This is the end of a gripper finger, carrying two rollers that hold a round part while it spins. Datum: the lap screw's centre on top of the finger's middle bar; Z toward the tip, Y up, X away from the part.

The middle bar is 15 mm wide and ends at Z 14. An M5 screw comes up through it at the datum, and 6 mm dowels stand up from it at Z ±9.5, reaching Y 9.5. The rollers are ball bearings, 22 mm across and 7 mm wide, at X −2.5, Z 46.5 and 79, with axes along Y and undersides at Y 3.5. Each turns on an axle with a 6.03 mm shank, over a 0.5 mm shim.

Parts of 46 to 52 mm nest against both rollers and extend past them up and down. Each roller takes about 100 N at 8 bar. Hirers bump these tips into things. 100 a year.

Tips get bumped and the axles are pressed in, so I want steel: C45, milled and blackened.

At the lap the bar is 10.5 mm thick, enough thread for the M5 and a good length on the dowels. Beyond the shoulder at Z 32.5 it drops to a tongue 5 mm thick whose top is at Y 3, which puts the rollers on their shims at the right height. The 6 mm holes take the axle shanks with a press fit.

The tongue's inner edge lies at X −9.5, so the rollers stand 4 mm proud of it. Between them that edge would just touch a 46 mm part, so I scallop it back to X −5, which gives over 3.5 mm of room. The outer edge at X 9 reaches 0.5 mm past the rollers and guards them from side knocks against a flat wall; something that passes above the tongue still hits them. The end does the same for a head-on bump: the outer roller reaches Z 90, so the tongue runs to Z 90.5. If it stopped at Z 89, the roller would stand 1 mm past it and the bump would land on the bearing.

At the shoulder, 180 N bends the tongue to about 24 MPa, so for gripping the thickness serves the axles more than the strength. A knock from above or below is harder on it, as it bends the tongue across its 5 mm: about 400 N at the tip reaches the yield of C45, some 340 MPa. After a hard one, check that the rollers still stand at their height.

The model, in build123d:

```python
"""Right finger tip bar."""

import math
from typing import NamedTuple
from build123d import *

DRILL_POINT = 140
LEAD_IN = 0.3


class Bore(NamedTuple):
    """A drilled hole, with the thread (size, depth) and the counterbore (diameter, depth) at its mouth."""
    d: float
    depth: float
    tap: tuple = None
    seat: tuple = None
    lead: float = LEAD_IN


FINGER_X, FINGER_WIDTH = 30, 15
BRACKET_TOP_Y = 95
DOWEL_SLIP = 6.04
BAR_HEIGHT = 14
BAR_TOP_Y = BRACKET_TOP_Y + BAR_HEIGHT
LAP_Z = 133
LAP_DOWEL_PITCH = 19
TIP_BACK_Z, TIP_SEAT_Z, TIP_SHOULDER_Z, TIP_END_Z = 117, 151.5, 165.5, 223.5  # the end stands 0.5 past the outer roller
TIP_TOP_Y, TONGUE_TOP_Y, TONGUE_BOTTOM_Y = 119.5, 112, 107
TIP_OUTER_X, TIP_FACET = 39, 0.8
LEDGE_X, LEDGE_Z, LEDGE_R, SCALLOP_X, SCALLOP_FLAT, SCALLOP_MOUTH, SCALLOP_R = 20.5, 171, 2.2, 25, 12, 28, 6.5
NOSE_INNER, NOSE_OUTER = 3, 1.5
ROLLER_X, ROLLERS_Z = 27.5, (179.5, 212)
LAP_TAP = Bore(4.2, TIP_TOP_Y - BAR_TOP_Y, tap=(5, TIP_TOP_Y - BAR_TOP_Y))
LAP_DOWEL = Bore(DOWEL_SLIP, TIP_TOP_Y - BAR_TOP_Y)
AXLE_SHANK_D = 6
AXLE_HOLE = Bore(AXLE_SHANK_D, TONGUE_TOP_Y - TONGUE_BOTTOM_Y)
SIDES = (1, -1)
Y = Vector(0, 1, 0)


def facing(point, normal):
    """A place whose own Z points along normal."""
    return Plane(origin=point, z_dir=normal).location


def outline(points, plane=Plane.XY):
    """A closed sketch through (u, v) or (u, v, corner radius)."""
    with BuildSketch() as sketch:
        with BuildLine():
            Polyline([p[:2] for p in points], close=True)
        make_face()
        for u, v, radius in (p for p in points if len(p) == 3):
            fillet(sketch.vertices().sort_by_distance((u, v, 0))[0], radius)
    return plane * sketch.sketch


def turned(profile):
    """A solid of revolution about Z through (radius, z)."""
    with BuildPart() as part:
        revolve(outline(profile, Plane.XZ), Axis.Z)
    return part.part


def drill(bore, points, normal):
    """Cuts a Bore into the open part at each point of a face that looks along normal."""
    steps = [s for s in (bore.seat, bore.tap) if s]
    if not steps or bore.depth > steps[-1][1]:
        steps.append((bore.d, bore.depth))
    profile, z = [(0, 0)], -bore.lead
    if bore.lead:
        profile.append((steps[0][0] / 2 + bore.lead, 0))
    for d, depth in steps:
        profile += [(d / 2, z), (d / 2, -depth)]
        z = -depth
    profile.append((0, z - bore.d / 2 / math.tan(math.radians(DRILL_POINT / 2))))
    cutter = turned(profile)
    with Locations([facing(p, normal) for p in points]):
        add(cutter, mode=Mode.SUBTRACT)


LAP_DOWELS_Z = [LAP_Z - s * LAP_DOWEL_PITCH / 2 for s in SIDES]
GRIP_Z, TIP_INNER_X = sum(ROLLERS_Z) / 2, FINGER_X - FINGER_WIDTH / 2
TIP_PLAN = [(z - LAP_Z, x - FINGER_X, *r) for z, x, *r in (
    (TIP_BACK_Z, TIP_INNER_X), (LEDGE_Z - 1, TIP_INNER_X, LEDGE_R), (LEDGE_Z, LEDGE_X),
    (GRIP_Z - SCALLOP_MOUTH / 2, LEDGE_X), (GRIP_Z - SCALLOP_FLAT / 2, SCALLOP_X, SCALLOP_R),
    (GRIP_Z + SCALLOP_FLAT / 2, SCALLOP_X, SCALLOP_R), (GRIP_Z + SCALLOP_MOUTH / 2, LEDGE_X),
    (TIP_END_Z - NOSE_INNER, LEDGE_X), (TIP_END_Z, LEDGE_X + NOSE_INNER), (TIP_END_Z, TIP_OUTER_X - NOSE_OUTER),
    (TIP_END_Z - NOSE_OUTER, TIP_OUTER_X), (TIP_BACK_Z, TIP_OUTER_X))]

bottom, tongue, top = (y - BAR_TOP_Y for y in (TONGUE_BOTTOM_Y, TONGUE_TOP_Y, TIP_TOP_Y))
outer, length = TIP_OUTER_X - FINGER_X, TIP_END_Z - TIP_BACK_Z
with BuildPart() as part:
    extrude(outline(TIP_PLAN, Plane.ZX.offset(bottom)), top - bottom, dir=Y)
    with Locations((0, 0, TIP_SEAT_Z - LAP_Z)):
        Box(2 * FINGER_WIDTH, top, length, align=(Align.CENTER, Align.MAX, Align.MAX), mode=Mode.SUBTRACT)
    with Locations((0, tongue, TIP_SHOULDER_Z - LAP_Z)):
        Box(2 * FINGER_WIDTH, top, length, align=(Align.CENTER, Align.MIN, Align.MIN), mode=Mode.SUBTRACT)
    extrude(outline([(outer, tongue), (outer, top), (outer - TIP_FACET, top)]), length, both=True, mode=Mode.SUBTRACT)
    drill(LAP_TAP, [(0, top, 0)], Y)
    drill(LAP_DOWEL, [(0, top, z - LAP_Z) for z in LAP_DOWELS_Z], Y)
    drill(LAP_DOWEL, [(0, 0, z - LAP_Z) for z in LAP_DOWELS_Z], -Y)
    drill(AXLE_HOLE, [(ROLLER_X - FINGER_X, tongue, z - LAP_Z) for z in ROLLERS_Z], Y)

result = part.part
```
